You are designing the rotating output of a robot's joint drive, 150 N m at peak. z 0 is the drive's mounting face, plus toward the driven link.

- Link: seats on z 11 with a 64 recess 2 deep, six M6 on 46, first at 0°.
- Bearing: 60 x 76 x 8, z 0 to −8. Its inner ring is clamped by a nut, thread 59 x 0.75, z −8 to −11.5.
- Housing: fixed lip, bore 64.6, z 0.5 to 2.
- Three planet pins, 8 m6, on 37.8 at 90°, 210° and 330°. They are fixed here and stand 1.8 out of z 11 as the link's dowels.
- Planets begin at z −12.5.
- The pins' far holder is pulled against z −12 by three M4 screws on 50, at 30°, 150° and 270°, which reach z −2.
- Sun's nose bearing: 13 x 5, enters from z −12.

Grease must not get out through the middle. Each leg carries three of them, at hip roll, hip pitch and knee, so keep it light. 120 a year.

All round faces share one axis, so the piece is turned, and the holes are drilled afterwards. 7075 weighs about a third of steel. Each pin brings 150 / (3 × 0.0189) = 2.6 kN, spread over a 23 mm long press fit in a 7.98 hole, so aluminium holds it.

The 59.99 journal ends at z −7.5, half a millimetre before the bearing does. The nut therefore clamps the ring and not the shoulder. A relief lets the thread run out.

The front is 63.96 across. It centres the link, and inside the housing's lip it leaves a gap of 0.3 as a labyrinth.

Inside the M6 screws the front is hollowed to 24 mm, down to z −2. From behind, the nose bearing's seat and a relief reach z −5. The 3 mm floor between them keeps the grease in.

The M6 threads are 13.5 deep, 2.25 diameters, because they are cut in aluminium and may be undone often.

The model, in CadQuery:

```python
"""Large carrier. The output: it holds the planet pins and the sun's nose bearing, and ends in a fine thread for the bearing nut."""

import cadquery as cq

PILOT_H = 2  # height of the housing's spigot, and depth of the output's recess in its link
SLIP = 0.04
TIGHT = 0.02  # a hole that takes a pin or a drawn cup is so much smaller
BEARING_PLAY = 0.01  # an output bearing slides into its H7 housing and on its h6 journal; flange and nut clamp its rings
BONDED = 0.02  # play in a seat that takes retaining compound
LEAD_IN = 0.4
PITCH = {4: 0.7, 6: 1}  # ISO metric coarse
CORE = {4: 3.3, 6: 5}

module, sun, planet = 0.7, 11, 43
face, plate, cage, relief = 14, 8, 5, 1.3
out, out_circle, out_d, hollow = 6, 46, 64, 24
bearing, nut, nose, needle = (60, 76, 8), (67, 3.5, 0.75), (6, 13, 5), (8, 12, 10)
post, post_l, post_circle = 4, 30, 50

out_z = plate + 1 + PILOT_H  # the output's face
wall_z = -bearing[2]
thread = bearing[0] - 1
carrier_z = wall_z - nut[1] - 0.5
post_z = carrier_z - face - 1 - cage  # where the carrier screws bear
planet_circle = module * (sun + planet)


def drill(body, places, z, diameter, depth):
    """Holes from the level z, upwards if the depth is positive."""
    return body.cut(places(cq.Workplane("XY", origin=(0, 0, z))).circle(diameter / 2).extrude(depth))


def tap(body, places, z, size, depth):
    """Tapped holes: blind ones are drilled three pitches deeper."""
    deeper = 3 * PITCH[size] if depth > 0 else -3 * PITCH[size]
    body = drill(body, places, z, size, depth)
    return drill(body, places, z, CORE[size], round(depth + deeper, 1))


def out_points(plane):
    return plane.polarArray(out_circle / 2, 0, 360, 6)


def planet_points(plane):
    return plane.polarArray(planet_circle / 2, 90, 360, 3)


def post_points(plane):
    return plane.polarArray(post_circle / 2, 30, 360, 3)


# the half section, in radii and levels
rim = (out_d - SLIP) / 2
journal = (bearing[0] - BEARING_PLAY) / 2
shoulder = wall_z + 0.5
root = (thread - 1.6 * nut[2]) / 2
seat = (nose[1] + BONDED) / 2
pocket = carrier_z + nose[2] + 2

section = [
    (0, pocket + 3),
    (hollow / 2, pocket + 3),
    (hollow / 2, out_z),
    (rim - LEAD_IN, out_z),
    (rim, out_z - LEAD_IN),
    (rim, 0.8),
    ((out_d - 1) / 2, 0.3),
    ((out_d - 1) / 2, 0),
    (journal, 0),
    (journal, shoulder + 0.25),
    (journal - 0.25, shoulder),
    (root, shoulder),
    (root, shoulder - relief),
    (thread / 2, shoulder - relief),
    (thread / 2, carrier_z + LEAD_IN),
    (thread / 2 - LEAD_IN, carrier_z),
    (seat + 0.3, carrier_z),
    (seat, carrier_z + 0.3),
    (seat, carrier_z + nose[2]),
    (nose[1] / 2 - 1, carrier_z + nose[2]),
    (nose[1] / 2 - 1, pocket),
    (0, pocket),
]

carrier = cq.Workplane("XZ").polyline(section).close().revolve(360, (0, 0, 0), (0, 1, 0))
carrier = tap(carrier, out_points, out_z, out, -2.25 * out)
carrier = drill(carrier, planet_points, out_z, needle[0] - TIGHT, carrier_z - out_z)
carrier = tap(carrier, post_points, carrier_z, post, post_z + post_l - carrier_z + 1.5)

result = carrier
```
